Needed: 60,000 studs a year that clamp the toothed joints of a lamp's arm. Depths are below the face of the hand grip that each stud belongs to.

- Grip: zinc, cast round the stud's upper end; its hub is 9.5 mm across and 8 mm high above the datum. The stud must not turn or pull out in it.
- It passes freely through spring washers with a 5.2 mm bore and a 5.3 mm hole.
- The far side of the joint is zinc, tapped M5 x 0.8 from a depth of 10 to 24 mm, where the hole opens to view. The stud must not stick out there.
- Users slacken it by two and a half turns and it must stay well engaged.
- Load: 1 kN of pull and 1 N m of torque.
- Dry rooms.

A small headed pin in this number is cold headed from C10C wire, and its thread and knurl are rolled. The 4.5 mm shank is the blank from which rolling raises the M5 thread.

It reaches 22 mm below the grip's face. That engages 12 mm of the tapped hole and leaves its end 2 mm inside. Two and a half turns withdraw it by 2 mm, so 10 mm still hold. The thread is 20 mm long and starts 2 mm below the face.

The pull of 1 kN on a stress area of 14.2 mm² is 70 MPa, which soft steel carries easily.

The head is 6.5 mm across and 3 high and starts 2 mm inside the zinc. Its underside resists the pull. A smooth round head would leave only friction in the zinc to keep the stud from turning, so the head has a straight knurl over its full height: 26 grooves of 0.8 mm pitch, 0.3 mm deep, and 6.5 mm across the crests. The torque of 1 N m presses their flanks on the zinc with about 15 MPa, which it carries easily. A 0.5 mm chamfer at the tip helps it find the hole.

CAD program (OpenSCAD, mm):

```openscad
// Key stud. The key's hub bears at z = 0; the knurled head lies above, in the hub.

$fn = 96;

STUD_D = 5;
STUD_L = 22;
STUD_SUNK = 2;
STUD_HEAD_D = 6.5;
STUD_HEAD_H = 3;
STUD_HEAD_FILLET = 0.4;
STUD_SHANK_D = 4.5;
STUD_THREAD = 20;
STUD_CHAMFER = 0.5;
KNURL_GROOVES = 26;  // 0.8 pitch
KNURL_DEPTH = 0.3;

eps = 0.01;

module head() {
    rotate_extrude()
        intersection() {
            offset(r = STUD_HEAD_FILLET)
                offset(delta = -STUD_HEAD_FILLET)
                    translate([-STUD_HEAD_D / 2, 0])
                        square([STUD_HEAD_D, STUD_HEAD_H]);
            translate([0, -eps])
                square([STUD_HEAD_D, STUD_HEAD_H + 2 * eps]);
        }
}

// Square bars, set on edge round the head, cut the knurl's 90 degree grooves
module grooves() {
    for (i = [0 : KNURL_GROOVES - 1])
        rotate((i + 0.5) * 360 / KNURL_GROOVES)
            translate([STUD_HEAD_D / 2, 0, -eps])
                cylinder(r = KNURL_DEPTH, h = STUD_HEAD_H + 2 * eps, $fn = 4);
}

module shank() {
    // Runs eps into the head
    translate([0, 0, STUD_SUNK - STUD_L])
        cylinder(d = STUD_SHANK_D, h = STUD_L + eps);
}

module thread() {
    translate([0, 0, -STUD_L])
        hull() {
            cylinder(d = STUD_D - 2 * STUD_CHAMFER, h = STUD_THREAD);
            translate([0, 0, STUD_CHAMFER])
                cylinder(d = STUD_D, h = STUD_THREAD - STUD_CHAMFER);
        }
}

module stud() {
    union() {
        translate([0, 0, STUD_SUNK])
            difference() {
                head();
                grooves();
            }
        shank();
        thread();
    }
}

stud();
```
